First gear on the motor of a toy's wheel drive.

From the motor's front face: its nose stands out 1.6 mm, the knurled 2 mm shaft ends at 9.5 mm, and the gear to be driven lies between 4.0 and 6.5 mm. That gear has 27 teeth, module 0.5, 20° pressure angle, profile shift −0.3, on an axis 9.25 mm away. The ratio is to be 2.7.

The motor runs at about 8,000 rpm and stalls at about 3 N mm. It starts, stops and reverses all the time, in a closed case with a little grease. It has to be quiet, and mustn't slip on the shaft. Yearly need: 400,000.

27 teeth over 2.7 makes 10 teeth. So few would be badly undercut, so the profile is shifted by +0.3. That cancels the mate's −0.3 and keeps the 9.25 mm centres. The tips are then 6.3 mm across and the roots 4.05 mm.

At stall, 3 N mm on the 2.5 mm pitch radius is 1.2 N. Over 2.5 mm of engaged width that is only about 3 MPa at the tooth's root, so plastic will do. Acetal runs quietly with little grease, and a moulded gear needs no cutting.

The width is 4.5 mm. It covers the driven gear with room for error in pressing, and gives the knurl more length to grip. The bore is 1.96 mm, a press on the 2 mm shaft, with 1 mm of material left under the teeth. It goes right through, so the depth is set in the press.

A small pin gate sits on the end face, clear of teeth and bore.

CAD program (OpenSCAD, mm):

```openscad
// Pinion. The shaft's axis is x. x = 0 is the end toward the motor, pressed on to 2.6 mm from the motor's front face; the gear runs away from the motor to x = -4.5.

$fn = 96;

MODULE = 0.5;
PINION_T = 10;
GEAR_SHIFT = 0.3;
BACKLASH = 0.1;
GEAR_W = 2.5;
MOTOR_SHAFT = 2;

length = GEAR_W + 2;
eps = 0.01;

function polar(r, angle) = r * [cos(angle), sin(angle)];

function involute(a) = tan(a) * 180 / PI - a;

// The centre of the circle through three points.
function centre(a, b, c) =
    let (u = b - a, v = c - a)
    a + [v.y * (u * u) - u.y * (v * v), u.x * (v * v) - v.x * (u * u)]
        / (2 * (u.x * v.y - u.y * v.x));

// The arc from a through b to c, as n + 1 points; it turns less than 180 degrees.
function arc(a, b, c, n = 12) =
    let (o = centre(a, b, c), p = a - o, q = c - o,
         sweep = atan2(p.x * q.y - p.y * q.x, p * q))
    [for (i = [0:n])
        let (t = sweep * i / n)
        o + [p.x * cos(t) - p.y * sin(t), p.x * sin(t) + p.y * cos(t)]];

// An involute spur gear's profile; a tooth points along +y unless turned.
module teeth(count, shift, turn = 0) {
    pitch = MODULE * count / 2;
    angle = 20;
    base = pitch * cos(angle);
    root = pitch - MODULE * (1.25 - shift);
    tip = pitch + MODULE * (1 + shift);
    foot = max(base, root + 0.1);

    // Half a tooth's angle at radius r.
    function half(r) =
        (90 + (2 * shift * tan(angle) - BACKLASH / 2 / MODULE) * 180 / PI) / count
        + involute(angle) - involute(acos(min(base / r, 1)));

    function at(r, way, tooth) =
        polar(r, 90 + turn + tooth * 360 / count + way * half(r));

    middle = (2 * foot + tip) / 3;

    polygon([for (k = [0:count - 1]) each concat(
        [at(root, -1, k)],
        arc(at(foot, -1, k), at(middle, -1, k), at(tip, -1, k)),
        arc(at(tip, 1, k), at(middle, 1, k), at(foot, 1, k)),
        [at(root, 1, k)]
    )]);
}

module pinion() {
    translate([-length, 0, 0])
        rotate([90, 0, 90])
            difference() {
                linear_extrude(length)
                    teeth(PINION_T, GEAR_SHIFT, 180 / PINION_T);
                translate([0, 0, -eps])
                    cylinder(d = MOTOR_SHAFT - 0.04, h = length + 2 * eps);
            }
}

pinion();
```
